- Carries a lamp's shade between two pivots and turns with the swivel below it.
- Datum: centre of its face on the swivel sleeve; z runs toward the pivots.
- The sleeve has an 8 mm stud through its centre and two dogs, 2 mm high, 4 and 3 mm wide. They lie on the line between the pivots and reach 5.7 mm out. A 12 mm washer presses from the other side with 200 N.
- Pivot axis at z = 54. Spacers on the shade end 26 mm each side of the centre; 12 mm flanges clamp from outside with about 300 N.
- Each pivot has a 6 mm shank with a lug of radius 4.6. The lug sweeps from 35 to 175 degrees, measured from the rear toward the sleeve, and must be stopped there.
- The shade's neck is 43 mm across; fittings on it sweep a 38 mm radius about the pivots.
- 10 N sideways at the shade's rim, up to 184 mm from the datum.
- White; 30,000 a year.

The part is a U with holes, so it is made from steel strip in a progressive die that pierces, notches and bends it. Tumbling and white powder coating follow.

The strip is 14.5 x 2.28 mm. The sideways push gives 10 x 184 / 2 = 920 N mm in each leg, and 920 / 12.6 = 73 MPa, which DC01 bears without a set. The inner faces stand 52 mm apart, to meet the spacers. A 17 mm inside bend radius carries the legs round into the floor.

The floor has an 8.3 mm hole with two unlike notches for the dogs, so the yoke fits only one way round and cannot slip on the swivel.

Each eye is 6.3 mm, with a sector of radius 4.85 cut on the side toward the floor. The sector's ends stop the lug, so the tilt needs no extra stop piece. About 2.4 mm of steel remains at the strip's edge.

The part in CadQuery (millimetres):

```python
"""Yoke."""

import math

import cadquery as cq

UPPER_LEAN = -51.2
SHADE_LEAN = 31.5
UPPER_ARM = 262
TILT = -23, 67  # degrees from the leans above to the shade's stops, which keep it off the lamp's cable
SPIGOT_AT = 187
SPIGOT_BODY = 8
SLEEVE_L = 13
STUD_D = 8
DOG_R = 5.7
DOG_WIDTHS = (4, 3)
DOG_PLAY = 0.3
STRIP_T, YOKE_W, YOKE_BEND, YOKE_TIP, YOKE_END, EYE_D = 2.28, 14.5, 17, 6.5, 4, 6.3
BRACKET_FACE = 19.7
SPACER_L = 6.3
FLANGE_T = 0.9
LUG_R, LUG_HALF, LUG_PLAY = 4.6, 25, 0.25  # the pivot's lug, which runs in a sector of the yoke's eye
KNOB_WASHER = 0.5
YOKE_IN = BRACKET_FACE + SPACER_L
YOKE_DEEP = UPPER_ARM - SPIGOT_AT - SPIGOT_BODY - SLEEVE_L
KNOB_SEAT = YOKE_IN + STRIP_T + FLANGE_T + KNOB_WASHER
HEAD_BEND = SHADE_LEAN - UPPER_LEAN


def polar(radius, angle):
    return radius * math.cos(math.radians(angle)), radius * math.sin(math.radians(angle))


def sector(plane, radius, start, end):
    return (
        plane.moveTo(0, 0)
        .lineTo(*polar(radius, start))
        .threePointArc(polar(radius, (start + end) / 2), polar(radius, end))
        .close()
    )


def dogs(height, play=0):
    """The sleeve's two dogs."""
    pair = cq.Workplane("XY")
    for side, width in zip((1, -1), DOG_WIDTHS):
        dog = (
            cq.Workplane("XY")
            .center(0, side * DOG_R * 3 / 4)
            .rect(width + play, DOG_R / 2 + play)
            .extrude(height)
            .edges("|Z")
            .fillet(0.6 + play / 2)
        )
        pair = pair.add(dog)
    return pair.combine()


def u_strip(half_span, depth, past, bend, width):
    """A U of strip: its outer floor on z = 0, legs at +-y that run past the pivots at z = depth."""

    def block(inset):
        return (
            cq.Workplane("XY", origin=(0, 0, inset))
            .box(width, 2 * (half_span - inset), depth + past - inset, centered=(True, True, False))
            .edges("|X and <Z")
            .fillet(bend + STRIP_T - inset)
        )

    return block(0).cut(block(STRIP_T))


def yoke_eye():
    """A pivot's hole, with the sector whose ends stop the lug."""
    pivot = cq.Workplane("XZ", origin=(0, 0, YOKE_DEEP))
    stops = sector(
        pivot,
        LUG_R + LUG_PLAY,
        -HEAD_BEND - TILT[1] - LUG_HALF,
        -HEAD_BEND - TILT[0] + LUG_HALF,
    ).extrude(KNOB_SEAT, both=True)
    return pivot.circle(EYE_D / 2).extrude(KNOB_SEAT, both=True).union(stops)


def yoke_hole():
    return (
        cq.Workplane("XY")
        .circle((STUD_D + DOG_PLAY) / 2)
        .extrude(STRIP_T)
        .union(dogs(STRIP_T, DOG_PLAY))
    )


yoke = (
    u_strip(YOKE_IN + STRIP_T, YOKE_DEEP, YOKE_TIP, YOKE_BEND, YOKE_W)
    .edges("|Y and >Z")
    .fillet(YOKE_END)
    .cut(yoke_hole())
    .cut(yoke_eye())
)

result = yoke
```
